- This piece joins a hollow reducer's turning output to the seat of a robot arm, and holds a cable tube in the middle.
- Datum: the reducer's output face, z up.
- Reducer: centring bore 49 mm, 2 mm deep; twelve M5 threads on a 72 mm circle. Its fast inner shaft, 44 mm across, ends at z = 1 and must touch nothing.
- Arm seat: rests at z = 13 and centres in a 60 mm bore; its screws pass through to the reducer. It must go back at the same angle after service.
- Cable tube: 33 mm across, with a 40 x 3 mm collar whose underside sits at z = 7; a barb on the tube snaps out 5.8 mm below that.
- Load: 304 N m of torque and about 240 N m of tilt.
- 300 a year.

Nearly every face is round and must run true to one axis, so the hub is turned from aluminium bar in two chuckings. A spigot 1.8 mm long enters the reducer's bore without bottoming, and a 3 mm high pilot centres the arm seat.

The flange is 100 mm across and 13 mm thick. Twelve 5.5 mm holes let the seat's screws clamp seat, hub and reducer as one stack. At 6 kN a screw, friction carries 12 x 6,000 x 0.15 x 0.036 = 389 N m, more than the peak torque.

Underneath, a 46 mm relief goes up to z = 1.5 and leaves 1 mm round the fast shaft and 0.5 mm above it. Its shoulder is also the edge behind which the tube's barb snaps. Above, a 41 mm recess takes the collar and opens out in a cone toward the top.

A reamed hole for a 6 mm dowel, 44 mm from the axis, sets the seat's angle on the hub. Nothing but the screws sets the hub's angle on the reducer: once they are out, their play of 0.25 mm a side at 36 mm from the axis lets hub and seat go back 0.4 degrees off either way, which is 9 mm at a wrist 1250 mm out. So the dowel alone doesn't bring the arm back to its angle: after service a 4 mm pin from the fixed swing stop into the seat holds the arm at its zero, and the swing's encoder is set anew. All holes are drilled after turning, and the hub is anodised.

The part in CadQuery (millimetres):

```python
"""Output hub."""

import cadquery as cq

COLUMN_TOP = 1040
RING_H = 17
REDUCER_OUT = 25
OUTPUT_PCD = 72
OUTPUT_PILOT = 49
REDUCER_Z = COLUMN_TOP + RING_H
HUB_DOWEL = (0, 44)
HUB_Z, HUB_D, HUB_H, HUB_SPIGOT, HUB_PILOT, HUB_PILOT_H, HUB_RELIEF = REDUCER_Z + REDUCER_OUT, 100, 13, 1.8, 60, 3, 46
TUBE_D = 33
TUBE_COLLAR = 40
TUBE_COLLAR_H = 3
TUBE_Z = 1089
CLEAR = {3: 3.4, 4: 4.5, 5: 5.5, 6: 6.6, 8: 9, 10: 11}
DOWEL_TIGHT = 5.99
LEAD_IN = 0.5


def turned(profile):
    """Revolves the outline (diameter, z) about z."""
    return (
        cq.Workplane("XZ")
        .polyline([(d / 2, z) for d, z in profile])
        .close()
        .revolve(360, (0, 0, 0), (0, 1, 0))
    )


COLLAR_SEAT = TUBE_Z - HUB_Z

c, top = LEAD_IN, HUB_H + HUB_PILOT_H
spigot, pilot = OUTPUT_PILOT - 0.04, HUB_PILOT - 0.04
hub = turned([
    (HUB_RELIEF, -HUB_SPIGOT),
    (spigot - 2 * c, -HUB_SPIGOT),
    (spigot, c - HUB_SPIGOT),
    (spigot, 0),
    (HUB_D, 0),
    (HUB_D, HUB_H),
    (pilot, HUB_H),
    (pilot, top - c),
    (pilot - 2 * c, top),
    (HUB_PILOT - 8, top),
    (TUBE_COLLAR + 1, COLLAR_SEAT + TUBE_COLLAR_H),
    (TUBE_COLLAR + 1, COLLAR_SEAT),
    (TUBE_D + 2 * c, COLLAR_SEAT),
    (TUBE_D, COLLAR_SEAT - c),
    (TUBE_D, 1.5),
    (HUB_RELIEF, 1.5),
])
hub = (
    hub.copyWorkplane(cq.Workplane("XY", origin=(0, 0, HUB_H)))
    .polarArray(OUTPUT_PCD / 2, 15, 360, 12)
    .hole(CLEAR[5])
)
# A reamed hole with its lead-in.
hub = (
    hub.copyWorkplane(cq.Workplane("XY", origin=(0, 0, HUB_H)))
    .pushPoints([HUB_DOWEL])
    .cskHole(DOWEL_TIGHT, DOWEL_TIGHT + 2 * LEAD_IN, 90)
)

result = hub
```
